- Hub that joins a hand crank to the drive shaft of a fruit crusher.
- Datum: the shaft axis and the hub's mid-plane.
- The shaft end is hardened steel, 11.8 mm round with four flats to a 9.85 mm square over the last 20 mm. The last 1.5 mm is round, 9.8 mm.
- The crank arm is flat steel, 25 x 8 mm, centred on the mid-plane. It is shaped to the hub's outside and welded to it.
- Load: 60 N m in a jam, either way round, from 310 N on a grip whose middle is 82 mm in front of the mid-plane.
- The crank must come off with one ordinary tool and must not rattle.
- Outdoors, wet.
- 2,000 a year.

The hub has to weld well to the arm and bear the shaft's flats, so it is S355, turned from bar to 30 mm diameter and 20 mm long, the full length of the square.

The socket is broached to 10 mm, with 2 mm corner radii that clear the shaft's rounded corners. Recesses 12.5 mm wide and 1.5 mm deep at both ends leave 17 mm of bearing length. In a jam each flat presses on one half, about 3.2 mm wide. Taking the pressure as rising evenly towards the corner, 60 N m gives a peak near 250 MPa. The grip's offset adds about 80 MPa at the ends, which still stays below the 345 MPa yield of S355 in bar over 16 mm thick.

The 0.15 mm of play would rattle at every reversal. An M6 screw through one side presses on a flat and takes it up, while the square carries the torque. The 10 mm wall gives the thread ample length. This hole is drilled and tapped after welding, and the bore is masked for powder coating.

The model, in CadQuery:

```python
"""Crank boss."""

import cadquery as cq

EDGE = 0.5
BOSS_D, BOSS_L = 30, 20
SOCKET = 10
SOCKET_R = 2
RECESS_D = 12.5
RECESS_L = 1.5

socket = (
    cq.Workplane("XY")
    .rect(SOCKET, SOCKET)
    .extrude(BOSS_L, both=True)
    .edges("|Z")
    .fillet(SOCKET_R)
)
screw = cq.Workplane("XZ").circle(3).extrude(-BOSS_D)  # M6

result = (
    cq.Workplane("XY")
    .circle(BOSS_D / 2)
    .extrude(BOSS_L / 2, both=True)
    .edges("%CIRCLE")
    .chamfer(EDGE)
    .faces(">Z")
    .workplane()
    .hole(RECESS_D, RECESS_L)
    .faces("<Z")
    .workplane()
    .hole(RECESS_D, RECESS_L)
    .cut(socket)
    .cut(screw)
)
```
